A tank window needs a fixed body, welded to the nozzle, that holds the seal and glass and takes the clamping nut. Heights are measured from the nut's stop face, towards the tank.

- Nozzle: stainless pipe 73 mm outside, 2.6 mm wall, butt-welded no more than 48 mm up.
- Nut: stop face 82 to 96 mm diameter at 0; female thread Rd 95 x 1/6 from 7 to 18.5 mm. Pull on the thread is up to 10.4 kN.
- Glass: 80 ±0.1 mm diameter, wet face at 10.5 ±0.175 mm; this part must stay 0.2 mm clear of that face.
- Seal: EPDM O-ring 70 x 4, against the wet face, squeezed about 24%, with no pocket behind it.
- 9 bar test, 1 mbar absolute, 120 °C steam, caustic and nitric acid; wetted faces Ra 0.8.
- Yearly need: 3,000.

Welding and acid cleaning point to 316L. One forged ring, turned in two chuckings, keeps any extra weld out of the wetted bore. It is then polished and passivated.

The end face, thread, glass recess and seal seat are cut in one chucking, which holds the depths to 0.025 mm. The recess is 81 mm across and 10.9 mm deep, nominally 0.4 mm clear of the glass and never under 0.2 mm.

The seal's seat opens straight into the 67.8 mm bore, so product has no groove to sit in. At 77 mm it grips the 78 mm ring and backs it against pressure. Its floor is 13.7 mm up at the wall and dished 4°, leaving 3.06 mm at the cord's centre: 24% squeeze. The dish also wedges the ring outward against vacuum.

The collar is 20.5 mm long, which gives 2.7 turns of full engagement. Above it, a neck of 73 x 2.6 mm matches the pipe and ends at 39 mm.

The model, in build123d:

```python
"""Weld male part."""

from math import radians, tan
from build123d import *

THREAD_D = 95
EDGE_BREAK = 0.3
LEAD_IN = 0.5  # where the glass enters the nut and the male part
LIP_T = 4  # the nut's lip, under the glass's flat gasket; heights named _Z count from the lip's outer face
STOP_H = 2.5  # of the face that the collar tightens against, over the lip
GLASS_T = 12
GASKET_T = 1
NECK_D = 73
NECK_WALL = 2.6
NECK_FILLET = 2
MALE_H = 39
COLLAR_H = 20.5
COLLAR_CHAMFER = 2.2
SHOULDER_SLOPE = 20
RECESS_D = 81  # round the glass, here and in the nut
GLASS_GAP = 0.4  # between glass and steel at the stop
SEAT_D = 77  # grips the seal's outside and backs it against pressure
SEAT_DISH = 4  # the floor deepens outward, which keeps the seal on that wall under vacuum
SEAT_FILLET = 0.4
SEAT_EDGE = 0.2
GLAND_H = 3.2  # from the glass to the seat's floor, at its wall
BORE_D = NECK_D - 2 * NECK_WALL
SHOULDER_D = THREAD_D - 2 * COLLAR_CHAMFER
NECK_ROOT = COLLAR_H + (SHOULDER_D - NECK_D) / 2 * tan(radians(SHOULDER_SLOPE))
DISH = tan(radians(SEAT_DISH))
STOP_Z = LIP_T + STOP_H
GLASS_Z = LIP_T + GASKET_T
WET_Z = GLASS_Z + GLASS_T
RECESS_DEPTH = WET_Z + GLASS_GAP - STOP_Z
SEAT_DEPTH = WET_Z + GLAND_H - STOP_Z
BORE_FOOT = SEAT_DEPTH - (SEAT_D - BORE_D) / 2 * DISH


def rim(builder, diameter, z):
    """The circular edge of that diameter at that height."""
    circles = builder.edges().filter_by(GeomType.CIRCLE)
    return [e for e in circles if abs(2 * e.radius - diameter) + abs(e.arc_center.Z - z) < 0.01]


with BuildPart() as male:
    # Threaded collar, sloping shoulder and weld neck
    with BuildSketch(Plane.XZ):
        Polygon(
            (BORE_D / 2, 0),
            (SHOULDER_D / 2, 0),
            (THREAD_D / 2, COLLAR_CHAMFER),
            (THREAD_D / 2, COLLAR_H - COLLAR_CHAMFER),
            (SHOULDER_D / 2, COLLAR_H),
            (NECK_D / 2, NECK_ROOT),
            (NECK_D / 2, MALE_H),
            (BORE_D / 2, MALE_H),
            align=None,
        )
    revolve(axis=Axis.Z)
    fillet(rim(male, NECK_D, NECK_ROOT), NECK_FILLET)
    # Glass recess, and the seal's seat, which is open to the bore for cleaning
    with BuildSketch(Plane.XZ):
        Polygon(
            (0, 0),
            (RECESS_D / 2, 0),
            (RECESS_D / 2, RECESS_DEPTH),
            (SEAT_D / 2, RECESS_DEPTH),
            (SEAT_D / 2, SEAT_DEPTH),
            (BORE_D / 2, BORE_FOOT),
            (0, BORE_FOOT),
            align=None,
        )
    revolve(axis=Axis.Z, mode=Mode.SUBTRACT)
    fillet(rim(male, SEAT_D, SEAT_DEPTH), SEAT_FILLET)
    fillet(rim(male, SEAT_D, RECESS_DEPTH), SEAT_EDGE)
    chamfer(rim(male, RECESS_D, 0), LEAD_IN)
    weld_end = rim(male, NECK_D, MALE_H) + rim(male, BORE_D, MALE_H)
    chamfer(weld_end + rim(male, BORE_D, BORE_FOOT), EDGE_BREAK)

result = male.part
```
